Rear wall wanted for a narrow upright housing that holds a laser unit. It has to close the housing and let the cooling air in and out.

The housing is 176 mm wide and 500 mm high. Measure from its middle and from the table. Its side walls turn inward and carry M4 nuts at ±73 mm, at heights of 70, 255 and 438 mm; 124 mm are free between them. The laser gives off up to 190 W and stands about 48 mm in front of this wall; a fume filter unit in the housing gives off 30 W more. A fan, 120 mm square and 25 mm deep, with holes on a 105 mm square and 150 m³/h in free air, is to be carried by this wall. Fingers must not reach its blades. The table beside the housing is free. Oily workshop air, 25 a year.

Warm air rises, so the fan blows in low, centred 110 mm up, and the air leaves at 400 mm after passing the laser. The outlet has eleven slots of 90 × 5 mm, 9 mm apart, together about 49 cm². A finger doesn't pass a 5 mm slot, but its tip can press in. At the fan ISO 13857 would then ask for 10 mm to the blades, and they run only about 5 mm behind the wall's outer face. For slots of at most 4 mm, 2 mm to the blades are enough. So the fan has fourteen of 90 × 3.8 mm, 7 mm apart, which stay below 4 mm even if the laser cuts them 0.1 mm too wide. They fill the same height and give about 47 cm². Nothing moves behind the outlet, so 5 mm will do there.

The slots throttle the fan. If only a third of its free flow gets through, 50 m³/h, the 220 W still warm the air by just 13 K.

The wall is a flat sheet of 2 mm stainless, cut by laser in one go with slots, holes and outline; its foot flares 30 mm to one side. The cut edges of the outline and the slots lie open to the hand and could cut it if left sharp, so they are broken by 0.2 mm on both faces; between the faces the slots keep their width. The holes for the nuts are left sharp, because the nuts need that metal to grip. The fan hangs on four pressed-in M4 nuts, in 5.4 mm holes on its 105 mm square, so it comes away with the wall. The nuts must be the hardened kind, because plain ones are softer than the sheet. Six 4.5 mm holes match the side walls.

CAD program (FreeCAD, mm):

```python
"""Marker back. The fan blows in low down, and the air leaves at the top. Seen from behind."""

import FreeCAD as App
import Part
from FreeCAD import Vector

CLEAR = {2: 2.4, 3: 3.4, 4: 4.5, 5: 5.5, 6: 6.6, 8: 9, 12: 14}
CLINCH_HOLE = 5.4  # M4 self-clinching nut
BREAK = 0.2  # cut edges that a hand meets are broken at the bench

MARKER = (176, 460, 500)
MARKER_T = 2
MARKER_ROWS = (70, 255, 438)
MARKER_EAR = (30, 95)
FAN_HOLES = 105
FAN_Z = 110
OUTLET_Z = 400
VENT = (90, 5, 9, 11)  # at the outlet: a slot's length, width, pitch and count
FAN_VENT = (90, 3.8, 7, 14)  # the same at the fan: below 4 mm, so that no fingertip reaches the blades


def face_holes(points, d, t):
    return [Part.makeCylinder(d / 2, t, Vector(x, y, 0)) for x, y in points]


def slot(y, long, wide, t):
    r = wide / 2
    x = long / 2 - r
    a, b = Vector(-x, y - r, 0), Vector(x, y - r, 0)
    c, d = Vector(x, y + r, 0), Vector(-x, y + r, 0)
    wire = Part.Wire([
        Part.LineSegment(a, b).toShape(),
        Part.Arc(b, Vector(x + r, y, 0), c).toShape(),
        Part.LineSegment(c, d).toShape(),
        Part.Arc(d, Vector(-x - r, y, 0), a).toShape(),
    ])
    return Part.Face(wire).extrude(Vector(0, 0, t))


half = MARKER[0] / 2
panel_holes = face_holes([(s * (half - 15), z) for s in (-1, 1) for z in MARKER_ROWS], CLEAR[4], MARKER_T)
fan_nuts = face_holes([(x * FAN_HOLES / 2, FAN_Z + y * FAN_HOLES / 2) for x in (-1, 1) for y in (-1, 1)], CLINCH_HOLE, MARKER_T)

corners = [(-half, 0), (half + MARKER_EAR[0], 0), (half, MARKER_EAR[1]), (half, MARKER[2]), (-half, MARKER[2])]
outline = Part.makePolygon([Vector(x, y, 0) for x, y in corners + corners[:1]])
back = Part.Face(outline).extrude(Vector(0, 0, MARKER_T))

slots = []
for z, (long, wide, pitch, count) in ((FAN_Z, FAN_VENT), (OUTLET_Z, VENT)):
    for i in range(count):
        slots.append(slot(z + (i - (count - 1) / 2) * pitch, long, wide, MARKER_T))
back = back.cut(slots).Solids[0]

# before the holes, as the nuts need theirs sharp
back = back.makeChamfer(BREAK, [e for e in back.Edges if e.BoundBox.ZLength < 0.01])
back = back.cut(panel_holes + fan_nuts)

result = back
Part.show(result)
```
